Thread on its way to a bobbin is braked by running between two of these, pressed together face to face. They sit loosely on an M3 stud, on a flange 10 mm across, and a small coil spring of 4.6 mm outer diameter presses on the upper one with 0.5 to 2.3 N. The thread moves at up to 2.4 m/s, all day, and the operator lays it in from the side without looking closely. It mustn't snag or fray, and the drag should stay the same as the faces wear. Each machine has two such brakes, so 300 machines need 1200 a year.

Running thread cuts grooves in soft steel, and a groove changes the drag and frays the thread. So the disc is turned from free-cutting steel, which suits 1200 small parts a year, and then hard chromed for a smooth, hard face.

It is 10 mm across, to match the flange, and 1.2 thick. One edge has a 0.6 mm bevel. With two discs face to face, the bevels form a V-shaped mouth, 1.45 mm wide at its rounded lips, and the thread finds its own way in. A flat ring is left for braking.

Sharp corners could still fray the thread, at both ends of the bevel and at the hole's edge on the braking face. So all three are rounded to a radius of 0.3 mm and polished, ahead of the chroming. The flat ring then runs from 3.8 out to 8.55 mm.

The 3.2 mm hole lets the disc float on the M3 stud, so that the thread can part the pair and the disc can turn, which spreads the wear.

The model, in FreeCAD:

```python
"""Tension disc."""

import FreeCAD as App
import Part
from FreeCAD import Vector

DISC_D = 10
DISC_T = 1.2
DISC_HOLE = 3.2
EDGE_R = 0.3  # wherever the thread can rub; polished before chroming

# its bevel leads the thread in
disc = Part.makeCylinder(DISC_D / 2, DISC_T)
top_edges = [e for e in disc.Edges if e.BoundBox.ZMin > DISC_T - 0.01]
disc = disc.makeChamfer(0.6, top_edges)
disc = disc.cut(Part.makeCylinder(DISC_HOLE / 2, DISC_T + 2, Vector(0, 0, -1)))

rub_edges = [
    e for e in disc.Edges
    if isinstance(e.Curve, Part.Circle) and e.Curve.Center.z > 0.01
]  # all but the back's
disc = disc.makeFillet(EDGE_R, rub_edges)

result = disc
Part.show(result)
```
